A sunlight sensor, 47 x 40 x 18 mm and 35 g, has to sit level on a drone's canopy, and this part joins the two. Measured from the point on the roof below the sensor's centre, x forward, the roof is flat for 21 mm to each side and 1.05 mm thick, with 3.2 mm holes at x = ±14 mm reached from inside; a canopy screw's head begins at x = 30.6 mm, and a plug enters the sensor's front face 10 mm right of centre. The sensor is glued down and must not be pushed sideways by a tug on its lead, in full sun and vibration, on 200 aircraft a year.

Printing suits a single piece that is hollow below and has cheeks above: in nylon powder neither needs support or a split tool. PA12 also takes thread-forming screws.

The base is 45 x 36 mm, inside the flat of the roof and clear of the canopy screw. It is 6 mm high, so 2.5 x 6 mm screws through the roof bite about 5 mm and cannot touch the sensor.

Underneath it is hollowed 4 mm deep, leaving a 2 mm top for the glue. Two cross ribs 7 mm wide stay solid round the 2.1 mm pilot holes.

A cheek 1.4 mm thick rises 4 mm beside each flank of the sensor with 0.3 mm of play. The pair centres the sensor to within 0.3 mm while the glue sets. Later the glue takes a sideways pull; should it give, a cheek stops the sensor within 0.6 mm. The front stays open for the plug.

CAD program (FreeCAD, mm):

```python
"""Sensor seat."""

import FreeCAD as App
import Part
from FreeCAD import Vector

TRAY_PILOT = 2.1
SUN_SENSOR = (47, 40, 18)
SEAT_H = 6
SEAT_SCREW = 14
SEAT_CHEEK, SEAT_CHEEK_T, SEAT_PLAY = [(-16, -2), (20, -2), (20, 4), (-8, 4)], 1.4, 0.3  # a cheek rises beside each flank of the sensor


def rounded_box(length, width, height, radius):
    """A box centred on the origin in x and y, with its upright edges rounded."""
    box = Part.makeBox(length, width, height, Vector(-length / 2, -width / 2, 0))
    upright = [e for e in box.Edges if e.BoundBox.ZLength > height / 2]
    return box.makeFillet(radius, upright)


length, width = SUN_SENSOR[0] - 2, SUN_SENSOR[1] - 4
seat = rounded_box(length, width, SEAT_H, 4)

room = SUN_SENSOR[1] + 2 * SEAT_PLAY
reach = room / 2 + SEAT_CHEEK_T
points = [Vector(x, -reach, SEAT_H + z) for x, z in SEAT_CHEEK]
cheeks = Part.Face(Part.makePolygon(points + points[:1])).extrude(Vector(0, 2 * reach, 0))
seat = seat.fuse(cheeks).removeSplitter()
seat = seat.cut(Part.makeBox(length, room, SEAT_H, Vector(-length / 2, -room / 2, SEAT_H)))

pocket = rounded_box(length - 4, width - 4, SEAT_H - 2, 2)
for x in (-SEAT_SCREW, SEAT_SCREW):
    pocket = pocket.cut(Part.makeBox(7, width, SEAT_H, Vector(x - 3.5, -width / 2, 0)))
seat = seat.cut(pocket)

for x in (-SEAT_SCREW, SEAT_SCREW):
    seat = seat.cut(Part.makeCylinder(TRAY_PILOT / 2, SEAT_H + 2, Vector(x, 0, -1)))

result = seat.removeSplitter()
Part.show(result)
```
